Inside a boat's sealed electrics box, a contactor and a fuse box stand side by side. This conductor joins one terminal of each.

- Terminals: two M6 studs, 50 mm apart, with 12 mm seats at the same height. Each stud has 12 mm of thread and a lock nut.
- Current: 53 A continuous at 26 V. It should add no heat worth counting to the box.
- An identical conductor lies parallel, 24 mm away centre to centre. Keep at least 5 mm of air between the two.
- The air may be damp and salty whenever the box has been opened.
- Needed: 24 a year.

Over 50 mm a cable with two lugs would be nearly all lug and crimp. A flat copper strip does it in one piece with two joints.

The neighbour limits the width: 18 mm leaves 6 mm of air at 24 mm spacing. At 1.2 mm thick the section is 21.6 mm², so 53 A runs at 2.5 A/mm², and at 3.9 beside the holes. The resistance over 50 mm is about 40 µΩ, which makes 0.11 W.

The ends are round about the studs, 68 mm over all, with 6.6 mm holes that take up small errors in the units' places. The seats are level, so the strip stays flat. It is laser-cut from sheet, tumbled so that no burr holds it off its seats, and tinned so that the contact faces don't tarnish in salt air.

The model, in FreeCAD:

```python
"""Bus link."""

import FreeCAD as App
import Part
from FreeCAD import Vector

CLEAR = {4: 4.5, 5: 5.5, 6: 6.6, 8: 9, 10: 11}
PANEL_UNITS = {"Contactor": [(40, 30, 90)], "Fuse box": [(0, 122, 0)], "Thruster controller": [(-31, 0, 0), (-31, -42, 0)], "Conveyor controller": [(-31, 42, 0)]}  # x, y, turn
UNIT_SIZES = {"Contactor": (50, 44, 45), "Fuse box": (120, 85, 45), "Thruster controller": (64, 36, 25), "Conveyor controller": (64, 36, 25), "Computer": (130, 100, 45)}
UNIT_STUDS = {"Contactor": [(15, 12), (15, -12)], "Fuse box": [(28, -27), (52, -27), (45, 1), (45, 28)]}  # the fuse box's: to and from the contactor, minus, plus
RING_T = 1.2
LINK_W = 18

UNIT_SEATS = {name: [App.Placement(Vector(x, y, 0), App.Rotation(Vector(0, 0, 1), turn)) for x, y, turn in spots] for name, spots in PANEL_UNITS.items()}
STUDS = {name: (6, [Vector(*p, UNIT_SIZES[name][2]) for p in points]) for name, points in UNIT_STUDS.items()}  # thread and places of the terminals
start, end = [UNIT_SEATS[name][0].multVec(STUDS[name][1][0]) for name in UNIT_STUDS]
LINK_L = start.distanceToPoint(end)

x, r = LINK_L / 2, LINK_W / 2
outline = Part.Wire([
    Part.LineSegment(Vector(-x, -r, 0), Vector(x, -r, 0)).toShape(),
    Part.Arc(Vector(x, -r, 0), Vector(x + r, 0, 0), Vector(x, r, 0)).toShape(),
    Part.LineSegment(Vector(x, r, 0), Vector(-x, r, 0)).toShape(),
    Part.Arc(Vector(-x, r, 0), Vector(-x - r, 0, 0), Vector(-x, -r, 0)).toShape(),
])
link = Part.Face(outline).extrude(Vector(0, 0, RING_T))
for side in (-1, 1):
    link = link.cut(Part.makeCylinder(CLEAR[6] / 2, RING_T + 2, Vector(side * x, 0, -1)))

result = link
Part.show(result)
```
